- Job: carry the upright gearhead and motor that turn a robot's tool by belt, and let them slide to tension the belt. Datum: the gearhead's axis and its mounting face, which looks down.
- Gearhead: 60 mm square, 50 mm pilot 3 mm high, four M5 threads on a 70 mm circle at 45°.
- Its shaft carries a pulley that starts 7.35 mm below the face. The belt's upper edge runs 9.35 mm below the face, straight under two of the M5 positions.
- Support: four M5 threads in a casting, 18 mm fore and aft and 55 mm to each side, on a seat 128 mm wide.
- Adjustment: at least 2.5 mm each way, toward or away from the spindle.
- An eccentric disc pushes from the spindle's side against an edge 30 mm from the axis.
- The belt pulls with up to 1.3 kN, about 25 mm below the face.
- Indoors; 500 a year.

A flat plate does all of this, and a laser cuts its outline, pilot hole and slots in one go. Only the gearhead's holes are then drilled and countersunk.

The pulley starts 7.35 mm under the gearhead, so the plate must be thinner. S235 of 6.35 mm leaves 1 mm. Aluminium of that thickness would be a third as stiff against a pull that acts 25 mm lower down.

The belt runs 3 mm below the plate, and an M5 cap head is 5 mm high. The gearhead's screws therefore go in from below with countersunk heads, flush with the underside. Their countersinks are 11.2 mm across and centred 5.25 mm from the front and rear edges, so they break out of these by 0.35 mm. The eccentric pushes midway between the nicks, which need only be deburred.

The plate is 60 mm long, which puts its front edge 30 mm from the axis for the eccentric, and 124 mm wide, inside the 128 mm seat. The four slots allow 3 mm each way. The pilot hole is 50.3 mm, and the gearhead's own flange, screwed down round it, bridges what the hole takes away.

The model, in CadQuery:

```python
"""Roll motor plate. z = 0 is its underside; the gearhead's face lies on its top at z = 6.35, and the spindle is toward +x."""

import math
import cadquery as cq


def ring(count, circle, start=0):
    """Points evenly spaced on a bolt circle."""
    return [polar(circle / 2, start + 360 * k / count) for k in range(count)]


def polar(radius, angle):
    return radius * math.cos(math.radians(angle)), radius * math.sin(math.radians(angle))


def both_sides(*points):
    return [(x, side * y) for x, y in points for side in (1, -1)]


CLEAR = {3: 3.4, 4: 4.5, 5: 5.5, 6: 6.6, 8: 9, 10: 10.5, 12: 12.5}
SUNK_HEAD = 2.24  # across a countersunk head, in thread diameters
HEAVY_PLATE = 6.35
SMALL = dict(side=60, flange=6, pilot=50, circle=70, screw=5, stator=72, brake=100, length=124, shaft=14, reach=30, collar=17, step=9.35, key=(5, 12))
SMALL_SCREWS = ring(4, SMALL["circle"], 45)
MOTOR_PLATE_L, MOTOR_PLATE_W, MOTOR_PLATE_CORNER, SLOT_TRAVEL = 60, 124, 4, 6
MOTOR_PLATE_SCREWS = both_sides((-18, 55), (18, 55))

PILOT_HOLE = SMALL["pilot"] + 0.3

plate = (
    cq.Workplane("XY")
    .box(MOTOR_PLATE_L, MOTOR_PLATE_W, HEAVY_PLATE, centered=(True, True, False))
    .edges("|Z")
    .fillet(MOTOR_PLATE_CORNER)
    .faces(">Z")
    .workplane(origin=(0, 0, 0))
    .hole(PILOT_HOLE)
    .faces(">Z")
    .workplane(origin=(0, 0, 0))
    .pushPoints(MOTOR_PLATE_SCREWS)
    .slot2D(SLOT_TRAVEL + CLEAR[5], CLEAR[5])
    .cutThruAll()
    .faces("<Z")
    .workplane(origin=(0, 0, 0))
    .pushPoints(SMALL_SCREWS)
    .cskHole(CLEAR[5], SUNK_HEAD * 5, 90)
)

result = plate
```
